Design the moving top of a slide table that runs directly on two rows of 3 mm balls. Measure from its front face, centre-line and top. The ball centres are 14.4 mm to each side and 9.9 mm down. The fixed guide between them is 27.6 mm wide, or 29.4 mm at its end covers, rises to 6.8 mm below the top, and lies 3.4 to 64.6 mm back at rest, screw heads included; the table moves 51 mm forward and 1 mm back. At the balls' height a spring clip 0.6 mm thick, which keeps the balls in the guide, reaches 16.95 mm to each side, and rubber scrapers at the guide's ends follow the channel and raceways. A housing lies 14 mm down. Tooling uses six M5 at 11, 51 and 91 mm, in rows 24 mm apart, with a 5 mm dowel at 11 mm and its slot at 51 mm. A front plate is held by M4 screws 18 mm to each side, 5.5 mm down. With the table right back, bolts with 8.5 mm heads must pass at 22 and 67 mm. It carries 5 kg and a static 26 N m in pitch, in slightly dusty air. We need 3,000 a year.

The balls run in the table itself, so it must be hard: stainless 420, milled soft from flat bar, hardened on the raceways, then ground there and on the top lands.

A 30 mm channel clears the guide, and its roof is 0.3 mm above it. Each raceway is a Gothic groove of 1.62 mm radius that touches a ball 45° above and below its middle, so the same balls take load up and down. A groove between its flanks, 1.2 mm wide and reaching 17.2 mm from the centre-line, clears the clip by 0.25 mm and gives the grinding wheel a runout. The length of 116.5 mm keeps the guide covered at full travel, which needs 51 + 64.6 = 115.6 mm.

Two lands stand 0.4 mm proud under the M5 rows, so only they need grinding flat, and they make the roof 6.5 mm thick there. Threads right through it would let a long tooling screw strike the guide. So the M5 are tapped only 5 mm deep, with a bottoming tap, and just their 4.2 mm drill goes through: a screw that is too long jams at the thread's end, before it reaches the channel. Tooling screws must enter no more than 5 mm, or they jam before they clamp. The dowel holes are 5 mm deep with a 4.2 mm vent below, which leaves a ledge for the dowel. Two 10.5 mm holes let the bolts through. A cone at each raceway's front end leads the balls in.

CAD program (OpenSCAD, mm):

```openscad
// Table. x runs back from its front face, y = 0 is its centre-line, and z = 0 lies 51 mm below its top.

$fn = 96;
eps = 0.01;

HEIGHT = 51;
OVERTRAVEL = 1;
EDGE = 0.3; // broken edges and lead-ins
TAP_DRILL = [[2, 1.6], [2.5, 2.05], [3, 2.5], [4, 3.3], [5, 4.2], [6, 5.1]];
BODY_X = 13;
MOUNT_X = 18;
MOUNT_PITCH = 45;
MOUNTS = [for (k = [0:1]) [MOUNT_X + k * MOUNT_PITCH, 0]];
PLATE_T = 8; // the end plate, ahead of the table
TABLE_L = 116.5;
TABLE_W = 45;
TABLE_Z = 38.5;
TABLE_CHAMFER = 2.2;
LAND_Y = [8, 16];
LAND_H = 0.4;
DECK = HEIGHT - LAND_H;
CHANNEL_W = 30;
CHANNEL_Z = 44.5;
CHANNEL_R = 0.5;
// tool face: 6 x M5, a 5 H9 dowel hole and its slot
WORK_X = 11;
WORK_PITCH = 40;
WORK_ROWS = 24;
WORK_HOLES = [for (k = [0:2], side = [-1, 1]) [WORK_X + k * WORK_PITCH, side * WORK_ROWS / 2]];
WORK_THREAD_DEPTH = 5; // only the tap drill goes through: a long screw jams before it strikes the guide
WORK_DOWEL_D = 5;
WORK_SLOT_L = 6;
WORK_DOWEL_DEPTH = 5;
WORK_VENT_D = lookup(5, TAP_DRILL); // through the floor of each; a dowel stands on the ledge round it
ACCESS_D = 10.5; // over the mounting bolts when the table is right back
ACCESS_HOLES = [for (m = MOUNTS) [BODY_X + m[0] - OVERTRAVEL - PLATE_T, m[1]]];
PLATE_SCREWS = [[-18, 45.5], [18, 45.5]];
PLATE_SCREW_DEPTH = 8;
BALL_D = 3;
// centre of the loaded balls
RACE_Y = 14.4;
RACE_Z = 41.1;
RACE_R = 1.62; // of the Gothic flanks
RACE_SHIFT = (RACE_R - BALL_D / 2) / sqrt(2); // of each flank's centre from the ball's
RUNOUT_W = 1.2;
TABLE_RUNOUT = 2.8;
TABLE_MOUTH_D = 3.8; // leads the table onto the preloaded balls

// A blind tapped hole down from the origin, drilled three pitches deeper, ending in the drill's point.
module tapped(size, depth) {
    drill = lookup(size, TAP_DRILL);
    full = depth + 3 * (size - drill);
    rotate_extrude()
        polygon([[0, -full - drill / 2 / tan(59)], [drill / 2, -full], [drill / 2, -depth],
                 [size / 2, -depth], [size / 2, eps], [0, eps]]);
}

// A hole down from the origin with a 45 degree broken edge.
module countersunk(r, depth) {
    rotate_extrude()
        polygon([[0, -depth], [r, -depth], [r, -EDGE], [r + EDGE + eps, eps], [0, eps]]);
}

// Places its children at (y, z) on the front face, looking to the front.
module on_front(place) {
    translate([0, place[0], place[1]]) rotate([0, -90, 0]) children();
}

// A Gothic groove that touches a ball at two points, 45 degrees above and below its middle.
module raceway() {
    intersection() {
        translate([-RACE_SHIFT, RACE_SHIFT]) circle(RACE_R);
        translate([-RACE_SHIFT, -RACE_SHIFT]) circle(RACE_R);
    }
}

module runout() {
    translate([0, -RUNOUT_W / 2]) square([TABLE_RUNOUT, RUNOUT_W]);
}

module table_outline() {
    half = TABLE_W / 2;
    leg = CHANNEL_W / 2;
    side = concat(
        [for (a = [90:-7.5:0]) [leg - CHANNEL_R + CHANNEL_R * cos(a), CHANNEL_Z - CHANNEL_R + CHANNEL_R * sin(a)]],
        [[leg, TABLE_Z + EDGE], [leg + EDGE, TABLE_Z], [half - EDGE, TABLE_Z], [half, TABLE_Z + EDGE],
         [half, DECK - TABLE_CHAMFER], [half - TABLE_CHAMFER, DECK], [LAND_Y[1], DECK],
         [LAND_Y[1], HEIGHT], [LAND_Y[0], HEIGHT], [LAND_Y[0], DECK]]
    );
    polygon(concat(side, [for (i = [len(side) - 1:-1:0]) [-side[i][0], side[i][1]]]));
}

module table_section() {
    difference() {
        table_outline();
        for (side = [0, 1])
            mirror([side, 0]) translate([RACE_Y, RACE_Z]) {
                raceway();
                runout();
            }
    }
}

module table() {
    difference() {
        rotate([90, 0, 90]) linear_extrude(TABLE_L) table_section();

        for (p = WORK_HOLES) translate(p) {
            translate([0, 0, CHANNEL_Z - eps])
                cylinder(d = lookup(5, TAP_DRILL), h = HEIGHT - CHANNEL_Z);
            translate([0, 0, HEIGHT]) countersunk(2.5, WORK_THREAD_DEPTH);
        }

        for (p = ACCESS_HOLES)
            translate([p[0], p[1], DECK]) countersunk(ACCESS_D / 2, DECK - CHANNEL_Z + eps);

        translate([WORK_X, 0, DECK - WORK_DOWEL_DEPTH])
            cylinder(d = WORK_DOWEL_D, h = WORK_DOWEL_DEPTH + eps);
        for (x = [WORK_X, WORK_X + WORK_PITCH])
            translate([x, 0, CHANNEL_Z - eps]) cylinder(d = WORK_VENT_D, h = DECK - CHANNEL_Z);

        translate([WORK_X + WORK_PITCH, 0, DECK - WORK_DOWEL_DEPTH])
            linear_extrude(WORK_DOWEL_DEPTH + eps)
                hull()
                    for (side = [-1, 1])
                        translate([side * (WORK_SLOT_L - WORK_DOWEL_D) / 2, 0]) circle(d = WORK_DOWEL_D);

        for (p = PLATE_SCREWS) on_front(p) tapped(4, PLATE_SCREW_DEPTH);

        mouth_depth = TABLE_MOUTH_D / 2 / tan(30);
        for (side = [-1, 1])
            on_front([side * RACE_Y, RACE_Z])
                translate([0, 0, -mouth_depth])
                    cylinder(h = mouth_depth + eps, r1 = 0, r2 = TABLE_MOUTH_D / 2 + eps * tan(30));
    }
}

table();
```
